This part carries a saw's idler wheel and moves to tighten the band. 2,000 a year.
- Datum: wheel axis on the frame's face; x toward the drive wheel, z away from the wheel.
- It runs in a frame slot 26.6 mm wide, x −51 to 40, through a wall from z −6 to 4, between fixed strips at z 4 to 9 whose edges stand at y ±9. Travel: 10 mm toward +x, 3 mm back.
- An M10 stud pulls it from −x, at z −19.
- It holds a tilting block: 24 mm wide, x −41 to 11, with a tongue 14 mm wide to x 26, z −28 to −12. The block turns 1.5° either way on a 6 mm pin at x 18, z −20.
- Two M8 screws from above set the tilt: one pulls at x −34 and leans with the block, one pushes at x 0.
- The wheel's hub begins at z −30.
- Load: 1600 N toward +x at z −44. Indoors, dust.

The band pulls 25 mm below the stud, so the slide must resist 1600 x 0.025 = 40 N·m of tipping as well as the pull. I spread this over two side grooves 78 mm long. They are 5.1 mm high for the 5 mm strips, and both are milled from one zero so that the slide runs without rocking.

Grey iron, sand cast, gives the pocket for the block without milling it out. Walls about 5 mm thick beside the pocket tie the stud's lug to the fork that holds the pin, so the pull does not go through the roof alone. The pocket is 29 mm wide, and its roof leaves 2 mm for the tilt. The fork's slot is milled to 14.1 mm to guide the tongue.

The lug has 18 mm of M10 thread. The pulling screw passes a 10 mm hole, because it leans; the pushing screw has its own M8 thread. The pin is pressed into both arms of the fork. Unmachined faces are painted.

The part in CadQuery (millimetres):

```python
"""Tension slide."""

import cadquery as cq

DRAFT, BLEND = 1.5, 3
LEAN_STOCK = 2
SLIDE_HALF = 13
SLIDE_X = (-48, 30)
SLIDE_TOP = 14
SLIDE_LUG = -62
PAD_H = 4
STRIP_T = 5
STRIP_Y = (9, 27)
TRACKING_X, TILT_PIN, TILT_W = -34, (18, -20), (-28, -12)
TENSION_W = -19
SLIDE_SHOULDER, SLIDE_FORK, SLIDE_PLAY, TILT_HALF, TILT_PIN_D = -7.5, 7, 0.05, 12, 6
TILT_X = (TRACKING_X - 7, TILT_PIN[0] - 7, TILT_PIN[0] + 8)  # tail, shoulder and tongue's end
POCKET_HALF, POCKET_WALL, FORK_END = TILT_HALF + 2.5, 5, SLIDE_X[1] + 6  # the tilt block lies between two walls that tie the slide's lug to its fork
TRACKING_HOLE = 10  # the tracking screw leans in it as the block tilts
PIN_GRIP = 0.014


def oblong(xs, half, r):
    """A sketch of a rectangle with rounded corners, centred on the x axis."""
    return (
        cq.Sketch()
        .push([((xs[0] + xs[1]) / 2, 0)])
        .rect(xs[1] - xs[0], 2 * half)
        .reset()
        .vertices()
        .fillet(r)
    )


def block(xs, ys, zs):
    corner = (min(xs), min(ys), min(zs))
    size = [abs(b - a) for a, b in (xs, ys, zs)]
    return cq.Workplane("XY", origin=corner).box(*size, centered=False)


def slide_casting():
    parting, low, stock = SLIDE_SHOULDER + LEAN_STOCK, TILT_W[0], LEAN_STOCK + 0.3
    body = (
        cq.Workplane(cq.Plane((0, 0, parting), (1, 0, 0), (0, 0, -1)))
        .placeSketch(oblong((SLIDE_LUG - stock, FORK_END), POCKET_HALF + POCKET_WALL, 5 + stock))
        .extrude(parting - low, taper=DRAFT)
    )
    pocket = (
        cq.Workplane("XY", origin=(0, 0, low))
        .placeSketch(oblong((TILT_X[0] - 2.5, TILT_X[1] + 1.5), POCKET_HALF, BLEND))
        .extrude(TILT_W[1] + 2 - low, taper=DRAFT)
        .faces(">Z")
        .edges()
        .fillet(2)
    )
    return body.cut(pocket)


x, z = TILT_PIN

# the casting, machined at the shoulder and at the lug's end
slide = slide_casting().intersect(
    block((SLIDE_LUG, FORK_END + 10), (-40, 40), (TILT_W[0] - 10, SLIDE_SHOULDER))
)
slide = slide.union(
    cq.Workplane("XY", origin=(0, 0, SLIDE_SHOULDER))
    .placeSketch(oblong(SLIDE_X, SLIDE_HALF, 5))
    .extrude(SLIDE_TOP - SLIDE_SHOULDER)
)

# fork
slide = slide.cut(
    block((x - 10, FORK_END), (-SLIDE_FORK - SLIDE_PLAY, SLIDE_FORK + SLIDE_PLAY), (TILT_W[0], TILT_W[1] + 1))
)

# grooves for the strips
for side in (-1, 1):
    slide = slide.cut(
        block(SLIDE_X, (side * (STRIP_Y[0] - SLIDE_PLAY), side * 20), (PAD_H - SLIDE_PLAY, PAD_H + STRIP_T + SLIDE_PLAY))
    )

# tension screw, tracking screw, middle hole and tilt pin
slide = slide.cut(
    cq.Workplane("YZ", origin=(SLIDE_LUG, 0, TENSION_W)).circle(10 / 2).extrude(TILT_X[0] - SLIDE_LUG)
)
slide = slide.cut(
    cq.Workplane("XY", origin=(TRACKING_X, 0, SLIDE_TOP)).circle(TRACKING_HOLE / 2).extrude(-30)
)
slide = slide.cut(cq.Workplane("XY", origin=(0, 0, SLIDE_TOP)).circle(8 / 2).extrude(-30))
slide = slide.cut(
    cq.Workplane("XZ", origin=(x, 0, z)).circle((TILT_PIN_D - PIN_GRIP) / 2).extrude(20, both=True)
)

result = slide
```
